The lid's half of a stop hinge on a suitcase record player. Datum: middle of the hinge pin; y runs down the leaf, away from the pin.

- Pin 2.5 mm, its axis 2.56 mm off the lid's rear face.
- The other leaf's knuckles fill x = 10 to 22 on both sides.
- The lid takes 2.9 mm screws at x = ±13, y = 13.
- At 99° the lid stops: this leaf's outer face lands on two steel edges at x = ±23.2 to ±24.4, touching from about y = 5 to 8.
- Load at the stop: the lid's weight and a push that just tips the player, together about 1.2 N·m (estimate) on two hinges.
- Indoor use, in plain sight. 100,000 a year.

The leaf is a hinge half and also the face that stops the lid. At this number it comes from a progressive die, in DC01 sheet of 1.2 mm, then nickel plated, about 5 µm on each face, which makes it 1.21 mm.

One knuckle, 19.6 mm wide, fills the gap between its neighbours with 0.2 mm on each side. It is curled to a 2.7 mm bore round the 2.5 mm pin. Its outer radius is 1.35 + 1.21 = 2.56 mm, so the leaf lies flat on the lid.

The plate is 50 mm wide, wider than the knuckles need, because it must reach past the stop edges at 24.4 mm.

Each hinge takes 600 N·mm. If the stop touches at y = 5, that is 120 N at the pin, and the knuckle's neck, 3.1 mm from it, sees 120 x 3.1 / (19.6 x 1.21² / 6) = 78 N/mm², well within mild steel. The 3.2 mm screw holes start at y = 11.4, beyond the stop edges.

The part in OpenSCAD (millimetres):

```openscad
// Lid leaf. The origin is the middle of the pin. The leaf runs toward -y, so the
// brief's y = 13 is y = -13 here; z points out of the lid.

$fn = 96;

CLEAR = 3.2;
HINGE_L = 44;
KNUCKLE = 12;
HINGE_BORE = 2.7;
LEAF_T = 1.21;
LEAF_H = 26;
CURL = 285;
HINGE_SCREW_X = 13;
HINGE_SCREW_Y = 13;
PAIR = [-1, 1];

LID_KNUCKLES = [[KNUCKLE - HINGE_L / 2 + 0.2, HINGE_L / 2 - KNUCKLE - 0.2]];
LID_LEAF_W = HINGE_L + 6;

r = HINGE_BORE / 2;
out = r + LEAF_T;
eps = 0.01;

// Extrudes a y-z profile along x, from a to b.
module along_x(a, b) {
    translate([a, 0, 0])
        rotate([90, 0, 90])
            linear_extrude(height = b - a)
                children();
}

module leaf_profile() {
    polygon([
        [-LEAF_H, -out],
        [-out - 0.5, -out],
        [-out - 0.5, -r],
        [-LEAF_H, -r]
    ]);
}

// Flat tongue that runs into the curl around the pin.
module knuckle_profile() {
    steps = ceil($fn * CURL / 360);
    angles = [for (i = [0:steps]) -90 + i * CURL / steps];
    polygon(concat(
        [[-2 * out, -out]],
        [for (t = angles) out * [cos(t), sin(t)]],
        [for (i = [steps:-1:0]) r * [cos(angles[i]), sin(angles[i])]],
        [[-2 * out, -r]]
    ));
}

module screws() {
    for (s = PAIR)
        translate([s * HINGE_SCREW_X, -HINGE_SCREW_Y, -out - eps])
            cylinder(h = out + eps, d = CLEAR);
}

difference() {
    union() {
        along_x(-LID_LEAF_W / 2, LID_LEAF_W / 2)
            leaf_profile();
        for (k = LID_KNUCKLES)
            along_x(k[0], k[1])
                knuckle_profile();
    }
    screws();
}
```
